The flight controller of a four-rotor drone must be kept from the rotors' hum. Please design the small deck that carries it.

From the deck's middle, four gel mounts stand at (±27, ±27). Each is 8 mm across, gives 0.4 N a mm and has an M3 thread in its top, 5.5 mm deep. The controller weighs 42 g, measures 39 × 54 mm (x × y) and is held by mounting tape. Cable leads rise from the board below, 43 mm from the middle at the nearest.

The slowest hover shakes at 62 Hz; deck and controller should swing at less than half of that. The bay is closed and dry. We build 80 a year.

Four mounts give 1.6 N a mm together. To stay under 31 Hz, the sprung mass must be above 1,600 / (2π × 31)² = 42 g. The controller alone sits on that limit, so the deck may have some weight and needn't be thinned.

I cut it by laser from 1.5 mm 6061-T6, 64 mm square with 5 mm corners. It weighs about 13 g; with controller and screws, 58 g on the mounts gives 26 Hz. The edge stays 11 mm inside the nearest leads.

Four 3.4 mm holes match the mounts. An M3 × 6 screw then reaches 4.5 mm into a thread that is 5.5 deep, so it doesn't bottom.

A 22 × 34 mm window lies under the controller. It leaves a frame 8.5 and 10 mm wide for the tape.

The part in FreeCAD (millimetres):

```python
"""Controller deck."""

import math
import FreeCAD as App
import Part
from FreeCAD import Vector

M3_CLEAR = 3.4
BOARD_SCREW = 27
DECK = 64
DECK_T = 1.5


def sin(degrees):
    return math.sin(math.radians(degrees))


def cos(degrees):
    return math.cos(math.radians(degrees))


def turned(p, degrees):
    return p[0] * cos(degrees) - p[1] * sin(degrees), p[0] * sin(degrees) + p[1] * cos(degrees)


def rounded_plate(width, depth, radius):
    plate = Part.makeBox(width, depth, DECK_T, Vector(-width / 2, -depth / 2, 0))
    corners = [e for e in plate.Edges if abs(e.Vertexes[0].Z - e.Vertexes[1].Z) > DECK_T / 2]
    return plate.makeFillet(radius, corners)


BOARD_SCREWS = [turned((BOARD_SCREW, BOARD_SCREW), 90 * k) for k in range(4)]

deck = rounded_plate(DECK, DECK, 5)
deck = deck.cut(rounded_plate(22, 34, 5))
for x, y in BOARD_SCREWS:
    deck = deck.cut(Part.makeCylinder(M3_CLEAR / 2, DECK_T, Vector(x, y, 0)))

result = deck
Part.show(result)
```
